Datum: a tilting link's lower pivot axis, on the machine's middle plane; x right, y back, z up.

This arm runs back from the right-hand link to a cross beam that carries a doll's turning head. A second arm does the same on the left. Ten a year.

- Link's rear face, y 12.5: two M5 screws at x 127.5, z 15 and 30; a 4 mm dowel at z 42
- Beam's front face, y 188, z −53 to −88: two M5 screws at x 85.5, z −62 and −79; a dowel at z −70.5
- Moving links occupy everything beyond x 140
- The doll's head needs 45 mm on each side of the middle
- If the head jams, it is loaded with 650 N vertically at y 112; one arm may take nearly all of it
- A 5 mm cable runs along the outer face, held by two clips with M4 screws at y 40, z 10 and at y 113, z −56.5

The two joints differ by 42 mm sideways and about 100 mm in height. I take the sideways part by setting a flat 15 mm plate at 14° and mitring both ends, so no bend is needed. It is milled from 6061-T6.

The height is taken by the outline: two concentric arcs of 216 and 251 mm radius, 35 mm apart. The arm arrives almost level at the beam and matches its 35 mm height. At the link it rises steeply, so the cut end is about 57 mm high and takes two screws and a dowel in a row. A straight bar of the same width would give about 40 mm.

In a jam, one arm may take nearly all of the 650 N. At the beam that means 650 N x 76 mm = 49 N m, over 15 x 35² / 6 = 3,060 mm³, or 16 MPa. The link's face has the longer lever: 650 N x 99.5 mm = 65 N m. Even over the same 35 mm height that is only 21 MPa, and 6061-T6 yields at about 275 MPa.

The end screws thread into the plate's edge, lengthwise. The clips' M4 threads are blind, in the outer face. There is also an 8 mm cross hole.

CAD program (CadQuery, mm):

```python
"""Right yoke arm, in its own frame: x outward from the plate's inner face, y back along the plate, z up.

Its origin lies at x 120, y 12.5, z 0 of the brief's datum, and it is turned 14 degrees about z.
"""

import math
import cadquery as cq

PLATE = 15  # the arm's thickness
LEAD_IN = 0.4  # at the mouth of every seat
SINK = 5.5  # counterbore of an M5 head
CORE = {2: 1.6, 2.5: 2.05, 3: 2.5, 4: 3.3, 5: 4.2}  # tap drills
RUN_OUT = {2: 1, 2.5: 1, 3: 1, 4: 1.5, 5: 1.5}  # thread beyond a screw's tip
CHIP_ROOM = {2: 1, 2.5: 1.5, 3: 1.5, 4: 2, 5: 2}  # drilled beyond the thread
DRILL_POINT = 140
DOWEL_D = 4
DOWEL_HOLE = 7.5
TIGHT = 0.02  # seats of bearings and pressed dowels lie so much under size
LINK_T = 25
LINK_X = 170
FRONT_LINK_W = 42
BOSS_W = 8
ARM_SPLAY, ARM_CENTRE, ARM_R, ARM_W, ARM_TOP = 14, (187.5, 163), 216, 35, 53
ARM_HOLE, ARM_HOLE_D = (41, -15.5), 8
ARM_SCREW_Z, ARM_DOWEL_Z = (15, 30), 42
BEAM_Y = 188
BEAM_T = 12
BEAM_TOP = -53
BEAM_SCREW_X = 85.5
BEAM_SCREW_IN = 9
P_CLIP_LEG = 8
P_CLIP_GRIP = 2.6
ARM_CLIP_AT = (100, -46)
NECK_CLIP_Y = 14
AXIS_CLIPS_Z = 10
WASHERS, HUB_CABLE_D = {3: (3.2, 7, 0.5), 4: (4.3, 9, 0.8)}, 5


def sin(degrees):
    return math.sin(math.radians(degrees))


def cos(degrees):
    return math.cos(math.radians(degrees))


def tan(degrees):
    return math.tan(math.radians(degrees))


LINK_R = LINK_T / 2
ARM_X = LINK_X - FRONT_LINK_W - BOSS_W
SPAN = BEAM_Y - LINK_R  # square across the two joints
ARM_L = SPAN / cos(ARM_SPLAY)  # between the mitres

# The mitred faces, each seen from outside the arm, with z up
FRONT = cq.Plane(
    origin=(0, 0, 0),
    xDir=(cos(ARM_SPLAY), -sin(ARM_SPLAY), 0),
    normal=(-sin(ARM_SPLAY), -cos(ARM_SPLAY), 0),
)
REAR = cq.Plane(
    origin=(SPAN * sin(ARM_SPLAY), SPAN * cos(ARM_SPLAY), 0),
    xDir=(-cos(ARM_SPLAY), sin(ARM_SPLAY), 0),
    normal=(sin(ARM_SPLAY), cos(ARM_SPLAY), 0),
)
OUTER = cq.Plane(origin=(PLATE, 0, 0), xDir=(0, 1, 0), normal=(1, 0, 0))


def holes(plane, points, profile):
    """Round holes into a face, from half their section as (radius, height) points."""
    hole = cq.Workplane("XZ").polyline(profile).close().revolve(360, (0, 0), (0, 1)).val()
    return cq.Workplane(plane).pushPoints(points).eachpoint(lambda loc: hole.moved(loc), True)


def tapped(plane, points, d, length, grip):
    """Threads for screws that clamp grip of the near piece."""
    depth = length - grip + RUN_OUT[d]
    core_r, core_depth = CORE[d] / 2, depth + CHIP_ROOM[d]
    return holes(plane, points, [
        (0, 0),
        (d / 2, 0),
        (d / 2, -depth),
        (core_r, -depth),
        (core_r, -core_depth),
        (0, -core_depth - core_r / tan(DRILL_POINT / 2)),
    ])


def dowel_hole(plane, point, d):
    """A blind hole that ends in the drill's point."""
    return holes(plane, [point], [
        (0, 0),
        (d / 2 + LEAD_IN, 0),
        (d / 2, -LEAD_IN),
        (d / 2, -DOWEL_HOLE),
        (0, -DOWEL_HOLE - d / 2 / tan(DRILL_POINT / 2)),
    ])


# both ends are mitred
mitre = PLATE * tan(ARM_SPLAY)
blank = (
    cq.Workplane("XY", origin=(0, 0, ARM_TOP))
    .polyline([(0, 0), (PLATE, -mitre), (PLATE, ARM_L - mitre), (0, ARM_L)])
    .close()
    .extrude(-ARM_R)
)

arm = (
    cq.Workplane("YZ")
    .moveTo(*ARM_CENTRE)
    .circle(ARM_R + ARM_W)
    .circle(ARM_R)
    .moveTo(*ARM_HOLE)
    .circle(ARM_HOLE_D / 2)
    .extrude(PLATE)
    .intersect(blank)
)

# Joint with the front link
arm = arm.cut(tapped(FRONT, [(PLATE / 2, z) for z in ARM_SCREW_Z], 5, 30, LINK_T - SINK))
arm = arm.cut(dowel_hole(FRONT, (PLATE / 2, ARM_DOWEL_Z), DOWEL_D + TIGHT))

# Joint with the beam
beam_x = ARM_X - BEAM_SCREW_X
beam_screws = [(beam_x, BEAM_TOP - z) for z in (BEAM_SCREW_IN, ARM_W - BEAM_SCREW_IN)]
arm = arm.cut(tapped(REAR, beam_screws, 5, 16, BEAM_T - SINK))
arm = arm.cut(dowel_hole(REAR, (beam_x, BEAM_TOP - ARM_W / 2), DOWEL_D - TIGHT))

# Screws of the P-clips
clip_reach = HUB_CABLE_D / 2 + P_CLIP_LEG
clip_screws = [
    (ARM_CLIP_AT[0], ARM_CLIP_AT[1] - clip_reach),
    (NECK_CLIP_Y + clip_reach, AXIS_CLIPS_Z),
]
arm = arm.cut(tapped(OUTER, clip_screws, 4, 10, P_CLIP_GRIP + WASHERS[4][2]))

result = arm
```
